- Nose cover of a driverless sweeper; it holds sensors and charging contacts, and comes off for service.
- Datum: floor under the drive axle; x left, y rearward, z up, in mm.
- Shell opening: half width 243 at z 100, 170 at z 478. Below, a bumper reaches z 147 and moves back 8.
- Behind the lower edge, and rising past it: battery and frame, forward to y −556 within x ±99; side-brush gearboxes, forward to y −524 at x ±165 to ±222.
- Frame: 3 mm sheet with 5.5 holes at (±114, 330), front face y −572; M5 threads at (±112, 177), face y −563.
- Charging bars 70 × 12 × 12 at z 308 and 340, front at y −609, M4 threads at x ±20. They must be foremost.
- Ultrasonic sensors M18 at (±104, 387), with a wide beam.
- Camera bracket seats, y −563: (±62, 352) and (±92, 440). One camera looks out at z 388 behind a 142 × 44 window; another, 96 × 14, looks 30 degrees down at z 447.
- Indoors and paved yards.
- 1,000 a year.

This cover has to locate two charging bars, two sensors, a window and a camera bracket on one bowed surface. Moulded ABS, 3 mm thick and painted, brings every seat and boss in one shot, which pays for a tool at 1,000 a year. All pockets and bosses open along y, so the mould needs a single pull.

The bow's foremost point is at y −606. The charging bars sit in pockets with their floor at −597, so they stand 3 mm proud. Holes of 7.2 mm behind them take metal bushes, since plastic would creep under the terminal screws.

Each ultrasonic sensor sits in a cone that opens from 30 to about 50 mm in some 12 mm of depth, which keeps the wall out of its beam. The window and the downward camera have recesses of their own.

Two bosses take snap studs for the upper frame holes. Two screws in a low pocket hold the rest, so a fitter undoes two screws and pulls. The lower edge, near z 149, stays above the moving bumper.

The part in CadQuery (millimetres):

```python
"""Front panel."""

import math
import cadquery as cq

COVER_WALL = 3
NOSE_PLAN = [(0, -606), (75, -602.5), (147, -586), (208, -556), (255, -514)]
NOSE_CREASE_Z, NOSE_TUCK, BUMPER_Z = 212, 8, (116, 147)
NOSE_BACK = [(239, 110), (176, 477, 62)]
NOSE_FRONT = [(222, 110), (158, 473, 54)]
NOSE_TRIM = [(-500, 100), (-549, 490)]
CHIN_ROOM = [(0, -585), (100, -579), (170, -557), (224, -519), (226, -480)]
WINDOW_Z, WINDOW, WINDOW_Y = 388, (150, 52), -594
BROW_POCKET, BROW_CAMERA_Z, BROW_Y = (75, 420, 460), 447, -586
EYE_X, EYE_Z, EYE_D, EYE_Y = 104, 387, 52, -585
BAR_Z = (308, 340)
BAR = (70, 12)
BAR_Y = -597
BAR_STUD_X = 20
LOW_POCKET_Y, NOSE_SCREW = -566, (112, 177)
NOSE_SEAT_Y = -572
NOSE_STUD = (114, 330)
Y, Z = cq.Vector(0, 1, 0), cq.Vector(0, 0, 1)
SIDES = (1, -1)


def tan(a):
    return math.tan(math.radians(a))


def both(half):
    """A symmetric list of corners from those at x >= 0."""
    return [*half, *((-p[0], *p[1:]) for p in reversed(half) if p[0])]


def box2(w, h, r=0, at=(0, 0)):
    return [(at[0] + i * w / 2, at[1] + j * h / 2, r) for i, j in ((1, -1), (1, 1), (-1, 1), (-1, -1))]


def span(u0, u1, v0, v1, r=0):
    return box2(u1 - u0, v1 - v0, r, ((u0 + u1) / 2, (v0 + v1) / 2))


def obround(w, h, at=(0, 0)):
    return box2(w, h, min(w, h) / 2, at)


def front(y):
    """A workplane at y with axes (x, z); a negative extrusion goes towards +y."""
    return cq.Workplane("XZ", origin=(0, y, 0))


def outline(y, corners, inset=0):
    """A wire at y from corners (x, z) or (x, z, radius), drawn in by inset."""
    points = [cq.Vector(c[0], c[1]) for c in corners]
    sense = math.copysign(1, sum(a.cross(b).z for a, b in zip(points, points[1:] + points[:1])))
    stops = []
    for k, corner in enumerate(corners):
        come = (points[k] - points[k - 1]).normalized()
        go = (points[(k + 1) % len(points)] - points[k]).normalized()
        turn = math.atan2(come.cross(go).z, come.dot(go))
        point = points[k] + Z.cross(come + go) * (sense * inset / (1 + come.dot(go)))
        r = corner[2] - inset * math.copysign(1, turn * sense) if len(corner) > 2 and corner[2] else 0
        if r < 0.01 or abs(turn) < 1e-6:
            stops.append([point])
        else:
            reach = r * math.tan(abs(turn) / 2)
            middle = point + (go - come).normalized() * (math.hypot(r, reach) - r)
            stops.append([point - come * reach, middle, point + go * reach])
    last = stops[0][0]
    wire = front(y).moveTo(last.x, last.y)
    for stop in stops:
        if (stop[0] - last).Length > 1e-6:
            wire = wire.lineTo(stop[0].x, stop[0].y)
        if len(stop) == 3:
            wire = wire.threePointArc((stop[1].x, stop[1].y), (stop[2].x, stop[2].y))
        last = stop[-1]
    return wire.close().val()


def taper(*sections):
    """A ruled loft through sections (y, corners, inset)."""
    return cq.Solid.makeLoft([outline(*section) for section in sections], True)


def nose_bow():
    return cq.Edge.makeSpline([cq.Vector(*p) for p in both(NOSE_PLAN)[len(NOSE_PLAN):] + NOSE_PLAN])


def nose_form(wall):
    """The bowed front, tucked in under its crease, within the drafted outline."""
    bow = nose_bow()
    points = [bow.positionAt(k / 12) + Z.cross(bow.tangentAt(k / 12)) * wall for k in range(13)]
    points = [(p.x, p.y) for p in points]
    sections = [
        cq.Workplane("XY", origin=(0, tuck, z))
        .spline(points)
        .lineTo(points[-1][0], -490)
        .lineTo(points[0][0], -490)
        .close()
        .val()
        for z, tuck in ((100, NOSE_TUCK), (NOSE_CREASE_Z, 0), (490, 0))
    ]
    form = cq.Workplane(obj=cq.Solid.makeLoft(sections, True))
    return form.intersect(cq.Workplane(obj=taper((-495, both(NOSE_BACK), wall), (-612, both(NOSE_FRONT), wall))))


def panel_body(wall=0):
    half, low, high = BROW_POCKET
    body = nose_form(wall).cut(
        cq.Workplane("YZ")
        .polyline([(-620, 90), (-620, BUMPER_Z[1] + 2.5 + wall), (-480, BUMPER_Z[1] + 0.5 + wall), (-480, 90)])
        .close()
        .extrude(300, both=True)
    )
    pockets = [(WINDOW_Y, box2(WINDOW[0] - 6, WINDOW[1] - 6, 4, (0, WINDOW_Z)), box2(WINDOW[0] + 3, WINDOW[1] + 2, 6, (0, WINDOW_Z))),
               (BROW_Y, span(-half + 20, half - 20, BROW_CAMERA_Z - 11, high - 2, 5), span(-half - 5, half + 5, low - 3, high + 1, 5)),
               (LOW_POCKET_Y, [(-122, 159, 2), (122, 159, 2), (126, 195, 2), (-126, 195, 2)], [(-164, 155, 2), (164, 155, 2), (180, 204, 2), (-180, 204, 2)])]
    pockets += [(BAR_Y, obround(BAR[0] + 6, BAR[1] + 6, (0, z)), obround(BAR[0] + 8, BAR[1] + 8, (0, z))) for z in BAR_Z]
    for y, floor, mouth in pockets:
        body = body.cut(taper((y + wall, floor, -0.8 * wall), (-608, mouth, -1.1 * wall)))
    for s in SIDES:
        body = body.cut(
            cq.Solid.makeCone(
                (30 + 0.9 * wall) / 2,
                (EYE_D + 16 + 2.6 * wall) / 2,
                24 + wall,
                cq.Vector(s * EYE_X, EYE_Y + wall, EYE_Z),
                cq.Vector(0, -1, 0),
            )
        )
    return body


def nose_y(x):
    """The y of the nose's face above its crease."""
    bow = nose_bow()
    low, high = 0.0, 1.0
    for _ in range(40):
        middle = (low + high) / 2
        if bow.positionAt(middle).x < x:
            low = middle
        else:
            high = middle
    return bow.positionAt(high).y


PANEL_BOSSES = [(s * NOSE_STUD[0], NOSE_SEAT_Y, NOSE_STUD[1]) for s in SIDES]
NOSE_SEATS = [(s * NOSE_SCREW[0], NOSE_SCREW[1]) for s in SIDES]
CAMERA_SEAT_Y = -563
CAMERA_BOSSES = [(s * x, CAMERA_SEAT_Y, z) for x, z in ((62, 352), (92, 440)) for s in SIDES]
BAR_STUDS = [(s * BAR_STUD_X, z) for z in BAR_Z for s in SIDES]
BAR_BUSH_D = 7  # a brass bush through the wall takes the clamping force of each terminal

panel = panel_body().cut(panel_body(COVER_WALL))
panel = panel.cut(
    cq.Workplane("YZ")
    .polyline([*NOSE_TRIM, (-400, NOSE_TRIM[1][1]), (-400, NOSE_TRIM[0][1])])
    .close()
    .extrude(300, both=True)
)
panel = panel.cut(
    cq.Workplane("XY", origin=(0, 0, 140)).polyline(both(CHIN_ROOM)).close().extrude(BUMPER_Z[1] + 6.5 - 140)
)

# Drafted screw bosses, each with a cored pilot hole
for places, d, pilot in ((PANEL_BOSSES, 10, 6), (CAMERA_BOSSES, 8, 3.4)):
    for x, y, z in places:
        height = y - nose_y(x) - 1.5
        deep = height - 2.5
        panel = panel.union(
            cq.Workplane(obj=cq.Solid.makeCone(d / 2 + height * tan(0.6), d / 2, height, cq.Vector(x, y - height, z), Y))
        )
        panel = panel.cut(
            cq.Solid.makeCone(pilot / 2 - deep * tan(0.55), pilot / 2, deep, cq.Vector(x, y - deep, z), Y)
        )

panel = panel.cut(
    front(WINDOW_Y - 1)
    .center(0, WINDOW_Z)
    .rect(WINDOW[0] - 18, WINDOW[1] - 18)
    .extrude(-5)
    .edges("|Y")
    .fillet(3)
)
panel = panel.cut(front(BROW_Y - 1).center(0, BROW_CAMERA_Z).slot2D(100.6, 18.6).extrude(-5))
panel = panel.cut(front(EYE_Y - 1).pushPoints([(s * EYE_X, EYE_Z) for s in SIDES]).circle(18.4 / 2).extrude(-5))
panel = panel.cut(front(BAR_Y + COVER_WALL - 4).pushPoints(BAR_STUDS).circle((BAR_BUSH_D + 0.2) / 2).extrude(-5))
panel = panel.cut(front(LOW_POCKET_Y - 1).pushPoints(NOSE_SEATS).circle(5.5 / 2).extrude(-5))

result = panel
```
